- Links a ceramic piston to the pusher of a dispenser and trims the dose: 1 mm is 0.38 mL. It needs 2.5 mm each way, set from above in the assembled pump and then locked.
- Heights from the piston's top, at mid setting.
- Piston: 21.985 mm across, top edge chamfered 0.8 x 2 mm. A groove 0.5 mm deep has its 45° upper flank from -7 to -7.5 mm and its lower one from -10.5 to -11 mm. No end play is allowed.
- Pusher: M10 x 1 hole from 5.5 to 13.5 mm, then a 5 mm lock nut; a cover at 23.5 mm.
- Round it: a 27 mm bore. The glass cylinder's mouth is at -15 mm.
- Loads: 50 N push; at most 38 N pull, if the intake is blocked (0.1 N/mm² on 380 mm²).
- 15 to 40 °C; 10,000 a year.

Ceramic is poor at holding a thread, so this piece snaps onto the piston and carries the thread itself. PP lets the fingers spring, and moulds with the stud in one piece. Two jaws form the outside; once they open, the fingers strip off the core.

- **Fingers:** six, 1.7 mm thick and 11.5 mm long, parted by slots. A ramp at their ends leads them over the piston's chamfer. They end 3.5 mm above the glass.
- **No end play:** the beads' flanks are set 0.2 mm higher than the groove's. The fingers therefore stay sprung and wedge the piston against the 3 mm deck.
- **Stud:** M10 x 1, so a turn is 1 mm. It is 17.5 mm long. At the highest setting it stays 0.5 mm under the cover; at the lowest it still reaches 4.5 mm into the lock nut.
- **Adjustment:** a 4 mm hexagon socket, 6 mm deep, in the stud's end.

The hold against 38 N is to be tested.

The part in CadQuery (millimetres):

```python
"""Piston bush. Its fingers wedge the piston up against its deck. Its stud screws into the pusher, and turning it calibrates the dose. Origin on the piston's top"""

import math

import cadquery as cq

DRAFT = 0.5
BORE, PISTON_PLAY = 22, 0.015  # piston and cylinder are a matched pair
STUD_D = 10
STUD_H = 17.5
STUD_KEY = 4
BUSH_R = 12.7
BUSH_DECK = 3
BUSH_H = 11.5
BUSH_FINGERS = 6
PISTON_GROOVE = 0.5
GROOVE_AT = 7
BUSH_TIGHT = 0.2  # the fingers' beads are drawn so far into the flank of the piston's groove

r, top = (BORE - PISTON_PLAY) / 2, BUSH_DECK + STUD_H
bead, flank, stud_r = r - PISTON_GROOVE, BUSH_TIGHT - GROOVE_AT, STUD_D / 2
bush = (
    cq.Workplane("XZ")
    .polyline([(2.2, 0), (r, 0), (r + 0.07, flank + 0.07), (bead, flank - PISTON_GROOVE), (bead, -GROOVE_AT - 1.5), (r + 0.4, -BUSH_H), (BUSH_R, -BUSH_H),
               (BUSH_R, BUSH_DECK), (stud_r, BUSH_DECK), (stud_r, top - 0.6), (stud_r - 0.6, top), (2, top), (2, top - 8)])
    .close()
    .revolve(360, (0, 0, 0), (0, 1, 0))
)

# slots between the fingers, narrowing towards the deck
slot_top = 0.8 - BUSH_H * math.tan(math.radians(1))
slot = (
    cq.Workplane("YZ", origin=(r - 2, 0, 0))
    .polyline([(-0.8, -BUSH_H), (0.8, -BUSH_H), (slot_top, 0), (-slot_top, 0)])
    .close()
    .extrude(6)
)
for i in range(BUSH_FINGERS):
    bush = bush.cut(slot.rotate((0, 0, 0), (0, 0, 1), i * 360 / BUSH_FINGERS))

# hex socket for the key, widening towards the stud's end
key_r = STUD_KEY / 2 + 0.03
key_top = key_r + 6 * math.tan(math.radians(DRAFT))
key = (
    cq.Workplane("XY", origin=(0, 0, top - 6))
    .polygon(6, 2 * key_r / math.cos(math.pi / 6))
    .workplane(offset=6)
    .polygon(6, 2 * key_top / math.cos(math.pi / 6))
    .loft(ruled=True)
)

result = bush.cut(key)
```
